Between a small motor and its planetary gearbox we need a wall that carries the front rotor bearing. Zero is the wall's gearbox face; minus is toward the motor.

The steel housing has a 41 mm bore that ends in a shoulder at -3 mm. Beyond it the bore is 40 mm. The part goes in from the motor side. The bearing is a 625 (16 x 5 mm) from -8 to -3 mm. It must slide in by hand, and 20 N pushes it toward the gearbox. The 5 mm rotor shaft passes through to a sun gear, 14 mm across, which begins at +2.5 mm.

Copper end turns reach to -6 mm, between 23.6 and 34.6 mm diameter. Plastic walls inside and outside them reach to -7.5 mm and leave 20.6 mm free in the middle. A loose thrust washer, 15 x 21 x 0.5 mm, lies on the gearbox face and must stay centred.

Temperature is up to 105 °C, and 50,000 are needed each year.

Space along the axis is short, so the bearing boss reaches back inside the ring of end turns. It is 19.8 mm across at its root and clears the plastic wall by 0.5 mm. The plate is 3 mm thick and stays 3 mm away from the end turns.

The part is a die casting in A380. Rim and bearing seat are then turned in one chucking, because the rotor's air gap depends on their common axis.

The rim is 41.06 mm and 4 mm long, a press fit that stops on the housing's shoulder. The plate itself is 39.5 mm, so it passes the 40 mm bore beyond. The bearing seat is 16.02 mm, a sliding fit, and its floor takes the 20 N.

On the gearbox face, a 14 mm spigot 2 mm high keeps the washer centred and ends 0.5 mm before the sun. The shaft hole tapers from 11.4 to 10.9 mm with draft.

The part in CadQuery (millimetres):

```python
"""Front shield."""

import math
import cadquery as cq

PRESS = 0.06  # interference of the large turned seats, which are held to IT7
LEAD = 0.5
EDGE = 0.2
DRAFT, CAST_R = 1.5, 0.7
SMALL_OD, SMALL_W = 16, 5  # ISO 15, 625
SMALL_SEAT = SMALL_OD + 0.02  # the bearing slides in by hand, and the 20 N push holds it on the floor
SHIELD_SEAT = 41
FRONT_BEARING_X = 121
FRONT_BOSS_D, FRONT_HOLE, FRONT_WALL, FRONT_RIM, FRONT_BORE = 19.8, 12, 3, 7, 37
SHIM_SPIGOT_D, SHIM_SPIGOT_L = 14, 2  # keeps the thrust washer in the middle
FRONT_STEP_D = 39.5  # passes the housing's shoulder
GEARBOX_X = 129


def drafted(d, length, draft):
    """The radius that a round of diameter d narrows to over a length."""
    return d / 2 - length * math.tan(math.radians(draft))


def rims(*places):
    """A filter for the round edges at each (diameter, z)."""
    return lambda edge: edge.geomType() == "CIRCLE" and any(
        abs(2 * edge.radius() - d) < 0.01 and abs(edge.Center().z - z) < 0.01 for d, z in places)


mouth = FRONT_BEARING_X - GEARBOX_X - LEAD
seat_end = mouth + LEAD + SMALL_W

half = [
    (drafted(FRONT_HOLE, SHIM_SPIGOT_L - mouth, 2 * DRAFT), SHIM_SPIGOT_L),
    (drafted(SHIM_SPIGOT_D, SHIM_SPIGOT_L, DRAFT), SHIM_SPIGOT_L),
    (SHIM_SPIGOT_D / 2, 0),
    (FRONT_STEP_D / 2, 0),
    (FRONT_STEP_D / 2, -FRONT_WALL),
    ((SHIELD_SEAT + PRESS) / 2, -FRONT_WALL),
    ((SHIELD_SEAT + PRESS) / 2, -FRONT_RIM),
    (drafted(FRONT_BORE, FRONT_RIM - FRONT_WALL, -2 * DRAFT), -FRONT_RIM),
    (FRONT_BORE / 2, -FRONT_WALL),
    (FRONT_BOSS_D / 2, -FRONT_WALL),
    (drafted(FRONT_BOSS_D, -FRONT_WALL - mouth, DRAFT), mouth),
    (SMALL_SEAT / 2, mouth),
    (SMALL_SEAT / 2, seat_end),
    (drafted(FRONT_HOLE, seat_end - mouth, 2 * DRAFT), seat_end),
]

result = (
    cq.Workplane("XZ")
    .polyline(half)
    .close()
    .revolve(360, (0, 0, 0), (0, 1, 0))
    .edges()
    .filter(rims((SHIM_SPIGOT_D, 0)))
    .fillet(0.5)
    .edges()
    .filter(rims((FRONT_BORE, -FRONT_WALL), (FRONT_BOSS_D, -FRONT_WALL)))
    .fillet(CAST_R)
    .edges()
    .filter(rims((SMALL_SEAT, mouth)))
    .chamfer(LEAD)
    .edges()
    .filter(rims((SHIELD_SEAT + PRESS, -FRONT_WALL)))
    .chamfer(EDGE)
)
```
